- Metal mark that tells a sensor on a moving carriage that the feed has reached its end. One stands at each end of the travel.
- Datum: the outer face (y = 0, outward positive) and underside (z = 0) of the bed's beam.
- Beam threads: two M8 in the underside, at y -35 and -65.
- Limit sensor: inductive, range 4 mm, looks inward from y 60 at z 315. It wants a gap of 2 mm.
- It must switch 20 mm before the carriage meets its buffer, and stay switched through the buffer's 50 mm stroke. The switching point must be adjustable by 5 mm each way.
- A second sensor, 12 mm across, passes at z 358 with its face at y 50. It must not be touched.
- Room: bed cover to y 30; cable trough from y 68, up to z 110.
- No working load. 240 a year.

The sensor passes high beside the beam while the threads lie underneath, so the dog is an angle: a foot under the beam and an upright outside it. It is laser cut from 6 mm S235 and folded once.

- **Width, 80 mm:** 20 mm of lead and 50 mm of buffer stroke need 70 mm, and 10 mm is reserve. At 60 mm the signal would drop out while the buffer was still being pressed in.
- **Upright:** its outer face lies at y 58, 2 mm from the sensor. This also keeps it 10 mm clear of the cable trough.
- **Height, 330 mm:** the top ends 15 mm above the limit sensor's centre and 22 mm below the second sensor's body.
- **Foot:** two slots, 9 mm wide, let the dog slide 6 mm each way along the bed. They don't keep it square: the two screws stand in line across the beam, so the dog can turn while it is set, and a turn of 3° brings a corner of the upright against the sensor. Before the screws are tightened, both ends of the upright must stand equally far from the bed cover, 22 mm as drawn, and the gap at the sensor must be 2 mm.

CAD program (FreeCAD, mm):

```python
"""Limit dog. Marks an end of the feed.

y = 0 is the machine's middle, so the beam's outer face lies at y = 345; z = 0 is the beam's underside.
BED_Z and LIMIT_DOG_TOP are heights above the floor.
"""

import math

import FreeCAD as App
import Part
from FreeCAD import Vector

CLEAR = {3: 3.4, 4: 4.5, 5: 5.5, 6: 6.6, 8: 9, 10: 11, 12: 13.5, 16: 17.5}  # ISO 273 medium
BED_Z = 245  # underside of the beams
DOG_T = 6  # every bend has an inside radius of one thickness
DOG_SCREW_Y = (280, 310)
DOG_SETTING = 12
LIMIT_DOG_Y = 397
LIMIT_DOG_L = 80
LIMIT_DOG_TOP = 575


def both(size):
    """The two ends of a size that lies about zero."""
    return (-size / 2, size / 2)


def slot(start, end, y, z, width):
    """A slot along x, between the centres of its round ends."""
    r = width / 2
    a, b = Vector(start, y - r, z), Vector(end, y - r, z)
    c, d = Vector(end, y + r, z), Vector(start, y + r, z)
    return Part.Face(Part.Wire([
        Part.LineSegment(a, b).toShape(),
        Part.Arc(b, Vector(end + r, y, z), c).toShape(),
        Part.LineSegment(c, d).toShape(),
        Part.Arc(d, Vector(start - r, y, z), a).toShape(),
    ]))


def folded(x, track, top, end, t):
    """Section of folded sheet, in y and z."""
    bend = Vector(x, track - t, t)
    middle = Vector(0, math.sqrt(0.5), -math.sqrt(0.5))
    near = [Vector(x, track, top), Vector(x, track, t), Vector(x, track - t, 0), Vector(x, end, 0)]
    far = [Vector(x, track + t, top), Vector(x, track + t, t), Vector(x, track - t, -t), Vector(x, end, -t)]
    return Part.Face(Part.Wire([
        Part.LineSegment(near[0], near[1]).toShape(),
        Part.Arc(near[1], bend + middle * t, near[2]).toShape(),
        Part.LineSegment(near[2], near[3]).toShape(),
        Part.LineSegment(near[3], far[3]).toShape(),
        Part.LineSegment(far[3], far[2]).toShape(),
        Part.Arc(far[2], bend + middle * (2 * t), far[1]).toShape(),
        Part.LineSegment(far[1], far[0]).toShape(),
        Part.LineSegment(far[0], near[0]).toShape(),
    ]))


def dog_stem(track, top, width):
    """Rises from under the far beam to its sensor's track; z = 0 on the beam."""
    section = folded(-width / 2, track, top - BED_Z, DOG_SCREW_Y[0] - 15, DOG_T)
    stem = section.extrude(Vector(width, 0, 0))
    for y in DOG_SCREW_Y:
        start, end = both(DOG_SETTING)
        stem = stem.cut(slot(start, end, y, -DOG_T, CLEAR[8]).extrude(Vector(0, 0, DOG_T)))
    return stem


dog = dog_stem(LIMIT_DOG_Y, LIMIT_DOG_TOP, LIMIT_DOG_L)

result = dog
Part.show(result)
```
